One side of a robot's elbow hangs on its motor; the other needs a removable pivot. Datum: the end of the motor's 10 mm output shaft, with z outward along the elbow axis.

- A metal hub with a 10 mm bore turns with the shaft and reaches z 14.
- A 6000 bearing (10 × 26 × 8) sits in the fixed cheek from z 14 to 22. Its inner ring is 15.1 mm across and must be clamped against the hub.
- The shaft has an M4 thread 13 mm deep in its end. An M4 × 35 cap screw draws everything together.
- The cheek's outer face lies at z 31, and nothing may stand beyond it. Its opening is 21.5 mm.
- Load: forearm, wrist and payload weigh 1.6 kg and overhang the joint; allow 50 N across the pin.
- It goes in by hand from outside. 40 a year.

The pin must slide through the bearing into the hub, then clamp the inner ring. So it is a headed sleeve: a 9.98 mm shank 21.5 mm long, a 14 mm head 3 mm thick, and a 4.5 mm hole through both for the screw.

The shank starts 0.5 mm beyond the motor shaft. That gap matters, because the screw must pull the head onto the bearing ring and not the pin onto the shaft. In the hub it is guided over about 13 mm. A 0.5 mm chamfer helps it in.

The 14 mm head stays within the 15.1 mm inner ring. It ends at z 25, and a 4 mm screw head brings the stack to z 29, 2 mm inside the cheek. The M4 × 35 screw then enters the shaft by 10 mm.

At 50 N strength is no issue; fit and a clean surface are. Stainless 303 turns well and needs no coating that would alter the fit. Shank, shoulder and hole are made in one chucking.

CAD program (FreeCAD, mm):

```python
"""Elbow pin. Runs through the 6000 bearing into the elbow hub; one screw in the motor's shaft draws its head onto the bearing.

Here z 0 is the shank's inner end, 0.5 mm beyond the end of the motor's shaft; FORK_Y and ELBOW_PIN_Y count from 17 mm behind the shaft's end.
"""

import FreeCAD as App
import Part
from FreeCAD import Vector

LEAD = 0.5
ELBOW_SHAFT = 10
B6000_WIDE = 8
CLEAR = {2: 2.4, 2.5: 2.9, 3: 3.4, 4: 4.5, 5: 5.5, 6: 6.6}
FORK_Y = 31
ELBOW_PIN_HEAD = 14
ELBOW_PIN_HEAD_T = 3
ELBOW_PIN_Y = 17.5
ELBOW_PIN_D, ELBOW_PIN_L = ELBOW_SHAFT - 0.02, FORK_Y + B6000_WIDE - ELBOW_PIN_Y
PIN_SCREW_D = 4

r, under = ELBOW_PIN_D / 2, ELBOW_PIN_L
top = under + ELBOW_PIN_HEAD_T
profile = Part.makePolygon([
    Vector(0, 0, 0),
    Vector(r - LEAD, 0, 0),
    Vector(r, 0, LEAD),
    Vector(r, 0, under),
    Vector(ELBOW_PIN_HEAD / 2, 0, under),
    Vector(ELBOW_PIN_HEAD / 2, 0, top),
    Vector(0, 0, top),
    Vector(0, 0, 0),
])
pin = Part.Face(profile).revolve(Vector(0, 0, 0), Vector(0, 0, 1), 360)
pin = pin.cut(Part.makeCylinder(CLEAR[PIN_SCREW_D] / 2, top))

result = pin
Part.show(result)
```
